A timber grapple hangs on a rotator shaft that is clamped in a split flange. This part takes up all play between shaft and flange, so that they can't work loose as the turning direction changes.

- It lies in a 22 mm cross bore in the flange, whose axis passes 29 mm from the shaft's axis. Let x run along the bore, from the point nearest the shaft.
- The shaft has a notch 22.6 mm wide. Its flat floor is 7.5 mm from the bore's axis at x 0, and 3° further away toward plus x.
- An M12 lock nut pulls it toward minus x, over four conical washers, 6 mm in all, that seat at x −48.
- The flange ends at x ±93; nothing may stand out.
- Loads: 1,100 N m both ways, shared with the clamp. If the clamp slips, the part must catch 32 kN along the shaft.
- It must allow retightening.
- Wet and mud; 400 a year.

A round body with one sloping flat suits a drilled bore, and most of it can be turned. The body is 21.9 mm across, from x −38 to 45. The flat is milled at 3° and lies 7.5 mm from the axis at x 0, to match the notch's floor. The body is thickest at its plus end, so the nut's pull tightens it.

The part also fills the notch sideways with 0.7 mm to spare, so it catches the shaft if the clamp slips.

A 3° slope is well below the friction angle of steel on steel, so turning loads don't push the wedge back out. Between the body's end and the washers' seat there is 10 mm left to draw, which takes up 0.5 mm of wear.

The M12 thread runs to x −72, far enough for washers and nut, and stays 21 mm inside the flange's edge. A 4 mm relief parts thread and body. 42CrMo4 bears the edge pressure in the notch better than mild steel; zinc plating keeps the wedge removable.

The part in OpenSCAD (millimetres):

```openscad
// Wedge. The brief's x, along the bore, is z here; the flat looks toward plus x, where the shaft lies.

$fn = 96;

WEDGE_D = 22;
WEDGE_FLAT = 7.5;
WEDGE_TAPER = 3;
WEDGE_THREAD = 12;
WEDGE_OUTSIDE = [
    [9.5, -72],
    [WEDGE_THREAD, -70.75],
    [WEDGE_THREAD, -38],
    [WEDGE_D - 2.1, -38],
    [WEDGE_D - 0.1, -37],
    [WEDGE_D - 0.1, 44],
    [WEDGE_D - 2.1, 45]
];
WEDGE_RELIEF = [9.4, -42, 4];

// Half the section of a turned piece, from the axis to an outline of [diameter, z].
module half_section(outside) {
    polygon(concat(
        [[0, outside[0][1]]],
        [for (p = outside) [p[0] / 2, p[1]]],
        [[0, outside[len(outside) - 1][1]]]
    ));
}

// The section of a groove [diameter, z, width] that opens toward another diameter.
module groove(size, open_to) {
    translate([size[0] / 2, size[1]])
        square([(open_to - size[0]) / 2, size[2]]);
}

module wedge() {
    difference() {
        rotate_extrude()
            difference() {
                half_section(WEDGE_OUTSIDE);
                groove(WEDGE_RELIEF, WEDGE_D);
            }
        translate([WEDGE_FLAT, 0, 0])
            rotate([0, WEDGE_TAPER, 0])
                translate([0, -WEDGE_D / 2, 5 - 90 / 2])
                    cube([WEDGE_D, WEDGE_D, 90]);
    }
}

wedge();
```
